A drone's battery pack is a round case of flame-retardant PC-ABS, open at the bottom. This part closes it for good once the cells are in. It must be watertight at 1 m and flame-retardant.

Datum is the case's rim, z up into the case. The rim is 51 mm outside and 48.4 mm inside. A rib 4.6 mm wide runs down the case's outside to a radius of 27.5 mm and must continue over your part. On the rib's line, at radius 25.85 mm, the rim has a hole 1.6 mm across and 2 mm deep. The lower cell holder, 46.1 mm across, stands on your part at z = 0; three cells weigh 207 g.

Below, a cap 51 mm across meets your part at z = −2. It is screwed on with three 2.2 x 6.5 mm screws at radius 17.5 mm, 120° apart, the first in line with the rib. They enter your part at z = −7, −9 and −9, with 4.5 mm of thread each.

Quantity: 4,000 a year.

It has to be sealed for good without heating the cells, so it is welded on by ultrasound. That asks for the case's own kind of plastic, here flame-retardant PC-ABS, injection moulded. The moulding carries a small ridge that melts into the joint; the finished shape is the welded one, without it.

The floor is a 2 mm disc. At 1 m the water presses with 0.01 MPa, which bends it to about 2 MPa. A lip 1.4 mm high fits inside the rim. It is moulded 48.2 mm across, which leaves 0.1 mm of gap all round for the melt; the welded shape shows that gap filled. Its inner side, 46.3 mm across, centres the cell holder with 0.1 mm of gap. A tapered peg in the rim's hole sets the angle, so that the rib runs on in line.

Three bosses reach down to the cap, with pilots 1.75 mm across and 5.6 mm deep. One boss is 2 mm shorter than the others, so the cap fits one way only.

CAD program (build123d, mm):

```python
"""Battery floor. The case's rim, z = 0 in the brief, lies at z = -73 here. The rib is toward +Y."""

import math
from build123d import *

DRAFT = 0.7
PILOT = 1.75
BOSS = 4.6
BATTERY_R = 25.5
BATTERY_FLOOR = -73
CAP_SCREW_R = 17.5
CAP_JOINTS, KEY_HALF, KEY_HEIGHT = (-80, -82, -82), 2.3, 2  # the odd boss lets the cap on one way only
CASE_WALL = 1.3
HOLDER_R = 23.05
DIRECTOR = (24.75, 0.54, 0.45)  # the floor's energy director: radius, width, height
CUT = Mode.SUBTRACT
FLIP = Rot(180, 0, 0)
ON_BASE = (Align.CENTER, Align.CENTER, Align.MIN)


def slope(degrees):
    return math.tan(math.radians(degrees))


def post(d, z0, z1, draft=0.0, mode=Mode.ADD):
    """A round boss or hole at each active location: d across at z0, narrowing by the draft toward z1."""
    height = abs(z1 - z0)
    with Locations(Pos(0, 0, z0) * (FLIP if z1 < z0 else Pos())):
        if draft:
            Cone(d / 2, d / 2 - height * slope(draft), height, align=ON_BASE, mode=mode)
        else:
            Cylinder(d / 2, height, align=ON_BASE, mode=mode)


def spun(*points, mode=Mode.ADD):
    """Revolves (radius, z) corners about Z. A list in place of a corner is a smooth curve from the corner before it."""
    edges, here = [], Vector(points[0][0], 0, points[0][1])
    for step in (*points[1:], points[0]):
        run = [Vector(r, 0, z) for r, z in (step if isinstance(step, list) else [step])]
        if (run[-1] - here).length > 1e-6:
            edges.append(Edge.make_line(here, run[0]) if len(run) == 1 else Edge.make_three_point_arc(here, *run) if len(run) == 2 else Edge.make_spline([here, *run]))
        here = run[-1]
    add(Solid.revolve(Face(Wire(edges)), 360, Axis.Z), mode=mode)


def outline(points):
    return Wire.make_polygon([Vector(*p) for p in points])


def wedge(*levels):
    """A drafted block through rectangles (z, x0, x1, y0, y1)."""
    return Solid.make_loft([outline([(x0, y0, z), (x1, y0, z), (x1, y1, z), (x0, y1, z)]) for z, x0, x1, y0, y1 in levels], ruled=True)


def battery_key(z0, z1, play=0.0):
    """The rib that lets the battery in one way only, or with play its groove."""
    levels = [(z, play - (z - BATTERY_FLOOR) * slope(0.55)) for z in (z0, z1)]
    return wedge(*((z, -KEY_HALF - more, KEY_HALF + more, BATTERY_R - 1.1, BATTERY_R + KEY_HEIGHT + more) for z, more in levels))


def cap_screws():
    """Where each of the cap's bosses meets the floor's."""
    return [Rot(0, 0, 120 * k) * Pos(0, CAP_SCREW_R, z) for k, z in enumerate(CAP_JOINTS)]


welded = True

lip, seat, (r, width, height) = BATTERY_R - CASE_WALL - (0 if welded else 0.1), HOLDER_R + 0.1, DIRECTOR
director = [] if welded else [(r + width / 2, BATTERY_FLOOR), (r, BATTERY_FLOOR + height), (r - width / 2, BATTERY_FLOOR)]
with BuildPart() as floor:
    spun((0, BATTERY_FLOOR - 2), (BATTERY_R, BATTERY_FLOOR - 2), (BATTERY_R, BATTERY_FLOOR), *director, (lip, BATTERY_FLOOR), (lip - 0.01, BATTERY_FLOOR + 1.05),
         (24, BATTERY_FLOOR + 1.4), (seat + 0.15, BATTERY_FLOOR + 1.4), (seat, BATTERY_FLOOR + 1.05), (seat, BATTERY_FLOOR), (0, BATTERY_FLOOR))
    add(battery_key(BATTERY_FLOOR - 2, BATTERY_FLOOR))
    with Locations((0, BATTERY_R + 0.35)):
        post(1.5, BATTERY_FLOOR, BATTERY_FLOOR + 1.6, 3)
    for spot in cap_screws():
        with Locations(spot):
            post(BOSS, 0, BATTERY_FLOOR - 2 - spot.position.Z, -DRAFT)
            post(PILOT, 0, 5.6, mode=CUT)

result = floor.part
```
